Inside a tap-off box, the load cable rests in a rounded saddle and needs something to hold it down, so that a tug never reaches the terminals. Cables range from 19 to 29 mm in diameter. The saddle's lowest point is 18 mm below the tops of two plastic bosses, which stand 50 mm apart, one on each side of the cable. Tapping screws of 4.2 × 32 mm, heads 8 mm across, go down into the bosses. A fitter may pull each screw to 300 N. The cover leaves 36 mm above the bosses. It must grip the sheath without cutting it, and insulate. 20,000 a year.

The smallest cable stands only 1 mm above the bosses, so a flat bar would nearly bottom out. A rib under the bar adds 1 mm at its middle and leaves 2 mm to tighten. The rib is 2.5 mm wide, to bite the sheath, and hollowed to a 14.5 mm radius, to spread the load on the largest cable. With that cable the screws still enter the bosses by 16 mm.

The bar is an upright channel 61 mm long, 14 mm wide and 12 mm high, with a 4 mm floor and 2.5 mm sides. Two screws at 300 N bend it by 300 × 25 = 7,500 Nmm, which gives about 50 MPa at the rims. Glass-filled nylon takes that, and the channel avoids a thick block that would sink in moulding.

The screw heads sit in the channel on 4.5 mm holes. The mould parts under the bar and needs no slides.

CAD program (FreeCAD, mm):

```python
"""Cable clamp."""

import math

import FreeCAD as App
import Part
from FreeCAD import Vector

WIDTH = 94
WALL = 2.5
DRAFT = 1
RIB_DRAFT = 0.6
CABLE_D = 29
CLAMP_Y = 25
CLAMP_W = 14
CLAMP_T = 4
CLAMP_H = 12


def oblong(length, width, radius, z):
    """A centred rectangle at height z, with rounded corners if it has a radius."""
    x, y = length / 2, width / 2
    if not radius:
        return Part.makePolygon([Vector(x, -y, z), Vector(x, y, z), Vector(-x, y, z),
                                 Vector(-x, -y, z), Vector(x, -y, z)])
    cx, cy = x - radius, y - radius
    up = Vector(0, 0, 1)
    return Part.Wire([
        Part.makeLine(Vector(x, -cy, z), Vector(x, cy, z)),
        Part.makeCircle(radius, Vector(cx, cy, z), up, 0, 90),
        Part.makeLine(Vector(cx, y, z), Vector(-cx, y, z)),
        Part.makeCircle(radius, Vector(-cx, cy, z), up, 90, 180),
        Part.makeLine(Vector(-x, cy, z), Vector(-x, -cy, z)),
        Part.makeCircle(radius, Vector(-cx, -cy, z), up, 180, 270),
        Part.makeLine(Vector(-cx, -y, z), Vector(cx, -y, z)),
        Part.makeCircle(radius, Vector(cx, -cy, z), up, 270, 360),
    ])


def drafted(length, width, z0, z1, draft=DRAFT, radius=0, edge=0):
    """An outline at z0 that narrows towards z1, where its edge may be rounded."""
    inset = abs(z1 - z0) * math.tan(math.radians(draft))
    end_radius = radius - inset if radius else 0
    part = Part.makeLoft([
        oblong(length, width, radius, z0),
        oblong(length - 2 * inset, width - 2 * inset, end_radius, z1),
    ], True, True)
    if edge:
        part = part.makeFillet(edge, [e for e in part.Edges if abs(e.CenterOfMass.z - z1) < 0.001])
    return part


# A channel with a hollowed rib that bites the cable's sheath
rib = drafted(WALL, CABLE_D, 0, -4, RIB_DRAFT)
cable = Part.makeCylinder(CABLE_D / 2, 2 * WALL, Vector(0, 0, -WALL))
cable.rotate(Vector(0, 0, 0), Vector(0, 1, 0), 90)
cable.translate(Vector(0, 0, -CABLE_D / 2 - 1))
rib = rib.cut(cable)

clamp = drafted(CLAMP_W, 2 * CLAMP_Y + 11, 0, CLAMP_H, radius=1.5, edge=0.6)
clamp = clamp.fuse(rib).removeSplitter()
clamp = clamp.cut(drafted(CLAMP_W - 2 * WALL, WIDTH, CLAMP_H, CLAMP_T, RIB_DRAFT))
for y in (-CLAMP_Y, CLAMP_Y):
    clamp = clamp.cut(Part.makeCylinder(4.5 / 2, CLAMP_T, Vector(0, y, 0)))

result = clamp.removeSplitter()
Part.show(result)
```
